A sheet-metal door closes the front of a robot's electronics tower. On the lock side something must stop it flush with the skin around it.

Datum: the front inner edge of the lock-side post; x into the opening, y to the rear.

- The post is slotted aluminium profile, 30 mm square. Its inner face is x = 0; that face's slot, for M4 nuts, is centred on y 15.
- The closed door's inner face is at y = 0.
- A stick-on rubber buffer, 10 mm across and 3 thick, meets the door.
- The lock's cam turns about a point 34 mm into the opening and reaches 45 mm; stay clear above it.
- A hand may push the shut door with 100 N at this point.
- Fitters need to adjust its height. 50 a year.

The buffer needs a small face 3 mm behind the door, held from a post beside it. An angle bent from 2 mm 5052-H32 gives that with one fold; it is 24 mm high and laser-cut.

One leg lies on the post's inner face and takes a single M4 screw into the slot. The screw lets the stop slide up or down before it is tightened, clear of the lock's cam. The other leg reaches 24 mm into the opening with its front at y 3, so the 3 mm buffer just meets the door.

With the buffer's centre 15 mm from the post, 100 N bends the fold and the leg on the post with about 1.4 N m. Beside the screw hole 19.5 x 2 mm remains, which gives about 108 MPa, a little over half of what the sheet takes before it yields.

CAD program (build123d, mm):

```python
"""Door stop. Its origin is the screw hole's centre on the post's inner face, at the brief's y 15; x runs into the post, against the brief's x, and y to the rear."""

from build123d import *

LEFT = (1, 0, 0)
UP = (0, 0, 1)
CLEAR = {3: 3.4, 4: 4.5, 5: 5.5, 6: 6.6, 8: 9, 10: 11}  # clearance holes, ISO 273 medium
SKIN = 2
PLATE = 3
PROFILE = 30


def at(x, y, z, way=UP, along=None):
    """A place whose z axis points that way, and whose x axis lies along the other."""
    return Plane((x, y, z), x_dir=along or (UP if way[2] == 0 else LEFT), z_dir=way).location


def strip(points, t, r):
    """The section of a bent sheet: its outer face runs through the points, the metal lies to the left, and r is the inner radius."""
    points = [Vector(*p) for p in points]
    ways = [(b - a).normalized() for a, b in zip(points, points[1:])]
    lefts = [Vector(-w.Y, w.X) for w in ways]
    inner = [p + (a + b) * (t / (1 + a.dot(b))) for p, a, b in zip(points, lefts[:1] + lefts, lefts + lefts[-1:])]
    turns_left = [a.cross(b).Z > 0 for a, b in zip(ways, ways[1:])]
    with BuildSketch() as section:
        with BuildLine():
            Polyline(*points, *inner[::-1], close=True)
        make_face()
        for p, q, left in zip(points[1:], inner[1:], turns_left):
            for corner, radius in ((p, r + t * left), (q, r + t * (not left))):
                fillet(section.vertices().sort_by_distance(corner)[0], radius)
    return section.sketch


nose = PLATE - PROFILE / 2
with BuildPart() as part:
    extrude(strip([(-24, nose), (0, nose), (0, 12)], SKIN, SKIN), 12, both=True)
    with Locations(at(0, 0, 0, LEFT)):
        Hole(CLEAR[4] / 2, SKIN)

result = part.part
```
